- A mower's engine and cutter rock together on two steel pins. This part is the bearing between one pin and the cradle's boss.
- Datum: the pin's axis, and the boss's outer end face.
- Pin: 29.9 mm. It reaches 46.5 mm into the boss and feeds grease from a cross hole 10.5 mm inside the end face.
- Boss: steel, 50 mm long, bored 36 mm, 46 mm across its end face.
- Beyond the end face, a stack of steel shims of 42 mm outside diameter begins at 3.5 mm. Side thrust goes into it.
- Motion: 20 degrees, slowly, some hundred times a day.
- Load: 5 kN across the pin.
- Dust, rain, and grease at intervals.
- 600 a year.

Slow rocking under load never builds an oil film, and grit gets in, so I choose phosphor bronze on steel with grease. The bush wears before the pin does, and it can be pressed out.

It is turned from cast bronze tube, which saves drilling out a solid bar. The seat is 36.05 mm, a light press in the boss. The bore of 30.15 mm leaves 0.25 mm over the pin, less what pressing takes away, so that the two bearings of a welded frame still turn when slightly out of line.

With 43 mm of length the pressure is 5,000 / (30 x 43) = 4 MPa, low for bronze. The grease hole opens well inside that length.

A 3 mm flange, 46 mm across, covers the shims' full face and takes the side thrust, so steel never rubs on steel. It leaves 0.5 mm of end play.

CAD program (build123d, mm):

```python
"""Pivot bush."""

import math
from build123d import *

PIVOT_D = 30
BOSS_D = 52
BUSH_D = 36
BUSH_FLANGE = 3
BUSH_PLAY = 0.15


def outline(corners, radius=0):
    """A closed outline through (u, v) or (u, v, corner radius)."""
    points, stops = [Vector(*c[:2]) for c in corners], []
    for k, corner in enumerate(corners):
        p, r = points[k], corner[2] if len(corner) > 2 else radius
        a, b = (points[k - 1] - p).normalized(), (points[(k + 1) % len(points)] - p).normalized()
        half = math.radians(a.get_angle(b)) / 2
        if r and half < math.radians(89.9):
            stops.append((p + a * (r / math.tan(half)), p + (a + b).normalized() * (r / math.sin(half) - r), p + b * (r / math.tan(half))))
        else:
            stops.append((p,))
    with BuildSketch() as sketch:
        with BuildLine():
            for here, there in zip(stops, stops[1:] + stops[:1]):
                if len(here) == 3:
                    ThreePointArc(*here)
                if (there[0] - here[-1]).length > 1e-6:
                    Line(here[-1], there[0])
        make_face()
    face = sketch.face()
    return face if face.normal_at().Z > 0 else -face


def half_section(corners):
    """The half section of a turned piece through (radius, z) or (radius, z, chamfer)."""
    points, cut = [Vector(*c[:2]) for c in corners], []
    for k, corner in enumerate(corners):
        near = (points[k - 1], points[(k + 1) % len(points)])
        cut += [points[k] + (q - points[k]).normalized() * corner[2] for q in near] if len(corner) > 2 else [points[k]]
    return Plane.XZ * outline([(p.X, p.Y) for p in cut])


bore, seat, rim = (PIVOT_D + BUSH_PLAY) / 2, BUSH_D / 2 + 0.025, BOSS_D / 2 - 3
with BuildPart() as part:
    revolve(half_section([(bore, -40, 0.5), (seat, -40, 1), (seat, 0), (rim, 0), (rim, BUSH_FLANGE, 0.5), (bore, BUSH_FLANGE, 0.5)]))

result = part.part
```
